Cooling air rises round a furnace inside a jacket of 566 mm bore and leaves by holes in the jacket 43 mm above the furnace's roof; this part, 20 mm above the roof, has to send it inward first and up across the live heater ends. The heaters and their clamps stand within 144 mm of the axis; four 14 mm pillars stand at radius 273 mm, at 60, 120, 240 and 300°, and five 20 mm legs on the roof, at radius 175 mm from 18° on in steps of 72°, carry the part. A 22 mm sight tube crosses the roof's face 169 mm from the axis at 270° and leans outward by 34° as it rises; 20 are needed a year.

Without a baffle the air would go straight from the gap to the jacket's holes and miss the heater ends. A flat ring makes it turn inward over the roof and rise through the middle.

The ring is 564 mm across, which leaves 1 mm to the jacket. That leak is π x 565 x 1 = 1800 mm², a tenth of the wanted way in at the bore, π x 300 x 20 = 18,800 mm². The 300 mm bore clears the heater clamps by 6 mm.

The pillars pass through notches 16 mm wide that are open to the rim, since closed holes would leave a web of only 1 mm. The sight tube needs a slot of 30 x 24 mm, because at 34° its section is 22 / cos 34° = 26.5 mm long. Five 20.2 mm holes take the legs, which are welded in.

I cut it from 1.5 mm stainless sheet, which can stay unpainted so close to the hot roof.

The part in OpenSCAD (millimetres):

```openscad
// Air guide. The cooling air goes in under it, up across the heaters' ends and their braids, and out over it.
// Its underside is drawn on z = 0, which lies 20 above the roof.

$fn = 360;

DECK_Z = 980;
BAR = 40;  // profile 40 x 40, slot 8
MID_RAIL_Z = 420;
TRAY_T = 5;
TRAY_Z = MID_RAIL_Z + BAR / 2 + TRAY_T;
CHAMBER_H = 210;
BOARD_T = 50;
CASING_FLOOR_T = 3;
JACKET_D = 570;
SIGHT_SLOT = [30, 24];
AIR_R = 273;
PILLAR_D = 14;
PILLAR_ANGLES = [60, 120, 240, 300];
GUARD_T = 1.5;
GUARD_LEG = [20, 10];
GUARD_LEG_R = 175;
GUARD_LEG_ANGLES = [18 : 72 : 359];
// the air guide, above the roof
GUIDE_D = JACKET_D - 6;
GUIDE_BORE = 300;
GUIDE_RISE = 20;
GUIDE_NOTCH = PILLAR_D + 2;
LINING_Z = TRAY_Z + CASING_FLOOR_T;
RING_Z = LINING_Z + 2 * BOARD_T;
PIER_H = 27;
PIER_SUNK = 5;
PIER_KEY = 2;
HEARTH_T = 10;
HEARTH_Z = RING_Z + PIER_H - PIER_SUNK - PIER_KEY + HEARTH_T;
ROOF_Z = HEARTH_Z + CHAMBER_H;
ROOF_TOP = ROOF_Z + 2 * BOARD_T;
SIGHT_ANGLE = 34;
SIGHT_Y = -231;

// The y of the sight tube's axis at the height z.
function sight_line(z) = SIGHT_Y - (z - DECK_Z) * tan(SIGHT_ANGLE);

// A slot along x, from centre to centre.
module slot(length, d) {
    hull()
        for (x = [-length / 2, length / 2])
            translate([x, 0]) circle(d = d);
}

// The sight tube's way through a sheet that lies at the height z.
module sight_slot(z) {
    translate([0, sight_line(z + GUARD_T / 2)])
        rotate(90)
            slot(SIGHT_SLOT[0] - SIGHT_SLOT[1], SIGHT_SLOT[1]);
}

module guide() {
    linear_extrude(GUARD_T)
        difference() {
            circle(d = GUIDE_D);
            circle(d = GUIDE_BORE);
            for (a = PILLAR_ANGLES)
                rotate(a)
                    translate([GUIDE_D / 2, 0])
                        slot(GUIDE_D - 2 * AIR_R, GUIDE_NOTCH);
            for (a = GUARD_LEG_ANGLES)
                rotate(a)
                    translate([GUARD_LEG_R, 0])
                        circle(d = GUARD_LEG[0] + 0.2);
            sight_slot(ROOF_TOP + GUIDE_RISE);
        }
}

guide();
```
